A hollow shaft is wanted for the motor side of a robot joint. It turns at up to 3,220 rpm and carries 4 N m at peak. A slowly turning tube of 17 mm diameter, with the joint's cables in it, passes right through and must not touch.

Along the shaft, from its front end in mm:
- 0 to 7: ball bearing, bore 25
- 7 to 26.3: wave generator, bore 25.46, pressed on from the front against a stop
- 51.3 to 55.3: lip seal for a 28 mm shaft, holding grease back from the motor
- 56.3 to 84.3: magnet rotor, bore 28.06, bonded
- 89.3 to 96.3: ball bearing, bore 25, which locates the shaft
- 99.3 to 104.8: brake disc, bore 25.05 with a flat 11.5 from the centre
- 104.8 to 109.8: encoder carrier, bore 24.99, fitted warm

The seal and all parts behind it go on from the rear. 80 shafts a year.

Torque hardly matters here: 4 N m gives about 2 MPa in the hollow section. Fits, running accuracy and the order of assembly shape the shaft.

It is thickest in the middle, 28 mm, where seal and magnets sit. One shoulder of that waist stops the wave generator at 26.3 mm and the other the rear bearing at 89.3 mm. The front journal is smaller than the wave generator's seat of 25.5 mm, so the generator slides over it and is pressed only on its own seat. Both bearing journals are 25.008 mm, a light press.

An 18 mm bore leaves 0.5 mm round the cable tube. The flat for the brake disc is 1 mm deep and runs out at the rear end, so the disc slides on; 2.5 mm of wall remains under it.

The seal's lip would wear a groove in soft steel. The shaft is therefore 42CrMo4: turned, milled for the flat, hardened where the seal runs, and ground on its seats in steps.

CAD program (build123d, mm):

```python
"""Large rotor shaft. Its front end lies at z = 10.7, and its rear end at z = 120.5."""

import math
from functools import cache
from build123d import *

post_rise, head_h, head_gap = 8, 0.9, 0.4
output_ring_t = 2.2
BEARINGS = {"6805": (12.5, 14.4, 18.5, 7), "6804": (10, 11.9, 16, 7), "6803": (8.5, 9.95, 13, 5), "6802": (7.5, 8.95, 12, 5), "6801": (6, 7.45, 10.5, 5)}  # radii of bore, inner ring and outside; width


class Drive:
    """The sizes of a joint cartridge. Its z runs from the casting's face into the casting; sizes across are radii.
    A bolt circle is radius, count, thread and length; by friction each holds about three times the torque of weight and payload.
    boss: the flexspline's, with its bore and thickness. gauge_web: outer radius and thickness of the sensor's web. tube: diameter and wall of the guard tube's stock."""

    def __init__(self, **sizes):
        self.__dict__.update(sizes)
        self.shaft, self.inner_ring, self.outer_ring, self.ball_w = BEARINGS[self.bearing]
        self.journal, self.wave_seat, self.waist = self.shaft + 0.004, self.shaft + 0.25, self.seal[0]  # k5
        guide_bore, _, self.guide_ring, self.guide_w = BEARINGS[self.guide]
        self.guard, self.guard_bore, self.carrier = guide_bore - 0.005, self.tube[0] / 2 - self.tube[1], self.guide_ring + 2  # g5
        self.disc = self.body - self.lip
        self.gear_z = self.cross_w + self.flange
        self.mesh_z = self.gear_z - self.collar[1]
        self.floor_z = self.mesh_z - 0.3
        self.front_z = self.floor_z - self.ball_w
        self.wave_z = self.gear_z + self.spline_w + 2
        self.disc_z = self.gear_z + self.cup_l
        self.motor_z = self.disc_z + self.disc_t
        self.stator_z = self.motor_z + self.stator_gap
        self.seal_z = self.stator_z + 2 - self.seal[2]
        self.wall_z = self.stator_z + self.stator_l + 2
        self.brake_z = self.wall_z + self.ball_w + 2
        self.code_z = self.brake_z + self.brake_l
        self.board_z = self.code_z + post_rise
        self.track_z = self.board_z - head_h - head_gap
        self.guide_z = self.track_z - output_ring_t - 0.5 - self.guide_w
        self.end_z = self.guide_z - 0.5


LARGE_SOCKETS = {"shaft": (38, 183), "next": (38, 218), "shaft signal": (23, 178), "next signal": (25, 216), "motor": (39, 60), "gauge": (33, 285), "brake": (33, 325)}
REAR = dict(flat=1, brake=38, brake_l=13, posts=33, lead=31, lead_d=5.5, lead_angle=152, notch=(22, 22), gauge_angle=281, board=47, board_flat=None, board_hole=7.5, sockets=LARGE_SOCKETS)
LARGE = Drive(name="Large", size=32, ratio=160, watts=800, rated=270, peak=480, ring=73, race=58, roller=4, moment=1400, body=59, lip=1.7, cross_w=16, flange=5, spigot=28, pilot=20,
              mount=(67, 8, 5, 25), link=(40, 8, 6, 30), dowel=4, spline=55, spline_w=14, collar=(45, 3), spline_bolts=(50, 12, 5, 30), cup=41, cup_l=30, boss=(26, 16, 4.5), flex_bolts=(21, 8, 5, 12),
              disc_t=7, gauge_web=(35.5, 1.3), rim=(52.5, 16, 4, 16), stator=45, air=28.5, stator_gap=6, stator_l=34, grams=(1250, 450, 115, 300, 820, 380, 380),
              bearing="6805", waves=4, seal=(14, 17.5, 4), bore=9, guide="6803", tube=(17.462, 0.9), **REAR)


def broken(profile):
    """The corners of a profile; a third number chamfers that corner."""
    points = []
    for before, (r, z, *edge), after in zip(profile[-1:] + profile[:-1], profile, profile[1:] + profile[:1]):
        for other in (before, after) if edge else ():
            far = math.dist(other[:2], (r, z))
            points.append((r + (other[0] - r) * edge[0] / far, z + (other[1] - z) * edge[0] / far))
        points += [] if edge else [(r, z)]
    return points


def half_section(profile):
    return Face(Wire.make_polygon([(r, 0, z) for r, z in broken(profile)]))


def shaft_profile(j):
    """From the front: bearing, wave generator against the waist's shoulder, seal and magnets on the waist, bearing, brake and code carrier."""
    return [(j.bore, j.front_z), (j.journal, j.front_z, 0.5), (j.journal, j.floor_z), (j.wave_seat, j.floor_z + 1), (j.wave_seat, j.wave_z), (j.waist, j.wave_z), (j.waist, j.wall_z, (j.waist - j.shaft) / 4),
            (j.journal, j.wall_z), (j.journal, j.end_z, 0.4), (j.bore, j.end_z)]


@cache
def make_rotor_shaft(j):
    with BuildPart() as part:
        revolve(half_section(shaft_profile(j)), Axis.Z)
        with Locations((j.shaft - j.flat, 0, j.brake_z + 1)):
            Box(4, 2 * j.shaft, j.brake_l, align=(Align.MIN, Align.CENTER, Align.MIN), mode=Mode.SUBTRACT)  # drives the brake disc
    return part.part


result = make_rotor_shaft(LARGE)
```
